- Leads two cables out of a servo motor's side, toward its front, and holds them against pull, push and twist.
- Datum: 0.3 mm behind the front end of its seat and level with the tops of the seat's stops, x rearward, z outward.
- Seat: 27 mm long and 33 to 34 wide, with a 1.5 mm gasket pressed to 1.2 mm by solid stops. M2.5 threads at x = 10, 13 mm to each side; their washers are 6 mm across.
- Room: 20 mm out from the seat.
- Cables: 6 mm in diameter, 8.6 mm apart, at z = 5.2. Each carries a crimped hexagonal sleeve, 7.2 mm across flats and 4 long. Behind the sleeves the cores turn in through a window centred at x = 16.
- A rubber grommet 5.1 mm long, with ears 24 mm wide and 2.1 thick, seals the cables at the front. Its body is 20.4 mm wide at the foot and 9.4 high, and starts at x = 0.4.
- IP65, about 100 °C, live wires inside; 20,000 a year.

The cables come with sleeves and grommet already on them, so the outlet has to drop over everything from outside. The slots and pockets for cables, sleeves and grommet therefore open toward the foot, which also lets a plain two-part mould form them.

It is PA6-GF30 V0, stiff when warm and flame-retardant, with 1.6 mm outer walls. The block is 24 x 33 mm and 11 mm high, with sloping shoulders.

Each sleeve lies in a pocket 4.3 mm long and 7.5 wide. The cable slots at both ends are only about 6.2 mm wide, so the sleeve can't pass, and its flats stop it from turning. The walls there are 1.2 mm in front and 1.3 mm behind.

The grommet's ears fit between the front wall and a second wall, with 0.1 mm of play each side. The screws stand on 3 mm seats in recesses open to the sides, walled off from the sealed space.

The model, in CadQuery:

```python
"""Cable outlet."""

import math
import cadquery as cq

OUTLET_L = 24
OUTLET_W = 33
OUTLET_H = 11
OUTLET_EAVE = 8
OUTLET_HIP = (13, 12)  # from here the roof falls to the rear, at this angle
OUTLET_TOP_W = 15.5
OUTLET_WALL = 1.6
OUTLET_SCREWS = (10, 13)  # from the front face, and to each side
OUTLET_HOLE = 2.9
OUTLET_RECESS = (6.4, 1.5)  # width of the recess round each screw, and its wall
OUTLET_SEAT = 3
GROMMET_W = 20
GROMMET_FOOT = 4.2
GROMMET_L = 5.5
GROMMET_WALL = 1
GROMMET_PLAY = 0.1  # each side of its ears
SLEEVE = (7.2, 5.4, 4)  # crimped on each sheath: across the flats, bore, length
SLEEVE_PLAY = 0.15  # each side, in its pocket
ANCHOR_WALL = 1.3  # behind the sleeves, and 0.1 less before them: these walls take the push and the pull of the leads
LEAD_D = 6
LEAD_PITCH = 8.6
LEAD_H = 5.2
SLEEVE_FROM = GROMMET_L + ANCHOR_WALL
ANCHOR_END = SLEEVE_FROM + SLEEVE[2] + 2 * SLEEVE_PLAY + ANCHOR_WALL


def polar(radius, angle):
    return radius * math.cos(math.radians(angle)), radius * math.sin(math.radians(angle))


def outlet_block(inset):
    """The outlet's outside, or with inset its inside: drafted walls under a roof with sloping shoulders."""
    slope = math.atan2(OUTLET_H - OUTLET_EAVE, (OUTLET_W - OUTLET_TOP_W) / 2)
    top, eave = OUTLET_TOP_W / 2 - inset * math.tan(slope / 2), OUTLET_EAVE - inset / math.cos(slope)
    outline = cq.Sketch().rect(OUTLET_L - 2 * inset, OUTLET_W - 2 * inset).vertices().fillet(0.8)
    block = cq.Workplane("XY", origin=(OUTLET_L / 2, 0, 0)).placeSketch(outline).extrude(OUTLET_H, taper=1)
    points = [
        (-OUTLET_W / 2, -OUTLET_H),
        (OUTLET_W / 2, -OUTLET_H),
        (OUTLET_W / 2, eave),
        (top, OUTLET_H - inset),
        (-top, OUTLET_H - inset),
        (-OUTLET_W / 2, eave),
    ]
    gable = cq.Face.makeFromWires(cq.Wire.makePolygon([cq.Vector(0, y, z) for y, z in points], close=True))
    ridge, fall = OUTLET_HIP
    drop = math.tan(math.radians(fall))
    roof = cq.Solid.extrudeLinear(gable, cq.Vector(OUTLET_L, 0, 0))
    hip = cq.Solid.extrudeLinear(
        gable.moved(cq.Location(cq.Vector(0, 0, ridge * drop))), cq.Vector(OUTLET_L, 0, -OUTLET_L * drop)
    )
    return block.intersect(cq.Workplane(obj=roof)).intersect(cq.Workplane(obj=hip))


def grommet_outline(over=0.0):
    """The grommet's nominal outline, grown by over: the notch is cut with -0.1, so that it squeezes the rubber."""
    foot, r = GROMMET_W / 2 + over, LEAD_D / 2 + GROMMET_WALL + over
    (x1, y1), (x2, y2) = polar(r, 5), polar(r, 47.5)
    return (
        cq.Workplane("YZ")
        .moveTo(0, 0)
        .lineTo(foot, 0)
        .lineTo(foot - 0.2, GROMMET_FOOT + over)
        .lineTo(LEAD_PITCH / 2 + x1, LEAD_H + y1)
        .threePointArc((LEAD_PITCH / 2 + x2, LEAD_H + y2), (LEAD_PITCH / 2, LEAD_H + r))
        .lineTo(0, LEAD_H + r)
        .mirrorY()
    )


def side_slots(width):
    """A slot from each of the outlet's screws out to its side."""
    x, y = OUTLET_SCREWS
    return (
        cq.Workplane("XY")
        .pushPoints([(x, -y - width / 2), (x, y + width / 2)])
        .slot2D(2 * width, width, 90)
    )


def lead_slots(length):
    """Open toward the foot, so that the outlet drops over the leads; too narrow for their sleeves."""
    r = LEAD_D / 2 + GROMMET_PLAY
    y = LEAD_PITCH / 2
    return (
        cq.Workplane("YZ")
        .moveTo(y - r - 0.1, 0)
        .lineTo(y + r + 0.1, 0)
        .lineTo(y + r, LEAD_H)
        .threePointArc((y, LEAD_H + r), (y - r, LEAD_H))
        .close()
        .extrude(length)
        .mirror("XZ", union=True)
    )


def outlet_room():
    width, wall = OUTLET_RECESS
    # its front squeezes the grommet as the front wall does, and each sleeve lies in a pocket of it
    anchor = (
        cq.Workplane("XY")
        .moveTo(GROMMET_L - OUTLET_WALL, 0)
        .rect(ANCHOR_END - GROMMET_L + OUTLET_WALL, OUTLET_W, centered=(False, True))
        .extrude(OUTLET_H, taper=-0.5)
    )
    pockets = (
        cq.Workplane("XY")
        .pushPoints([(SLEEVE_FROM, -LEAD_PITCH / 2), (SLEEVE_FROM, LEAD_PITCH / 2)])
        .rect(SLEEVE[2] + 2 * SLEEVE_PLAY, SLEEVE[0] + 2 * SLEEVE_PLAY, centered=(False, True))
        .extrude(OUTLET_H, taper=0.5)
    )
    return (
        outlet_block(OUTLET_WALL)
        .cut(side_slots(width + 2 * wall).extrude(OUTLET_H, taper=-0.5))
        .cut(anchor.cut(pockets))
        .union(grommet_outline(-0.1).extrude(GROMMET_L + GROMMET_PLAY))
        .union(lead_slots(ANCHOR_END + 1))
    )


recesses = side_slots(OUTLET_RECESS[0]).extrude(OUTLET_H, taper=-1).translate((0, 0, OUTLET_SEAT))
holes = (
    cq.Workplane("XY")
    .pushPoints([(OUTLET_SCREWS[0], side * OUTLET_SCREWS[1]) for side in (-1, 1)])
    .circle(OUTLET_HOLE / 2)
    .extrude(OUTLET_SEAT)
)
outlet = outlet_block(0).cut(outlet_room()).cut(recesses).cut(holes)

result = outlet
```
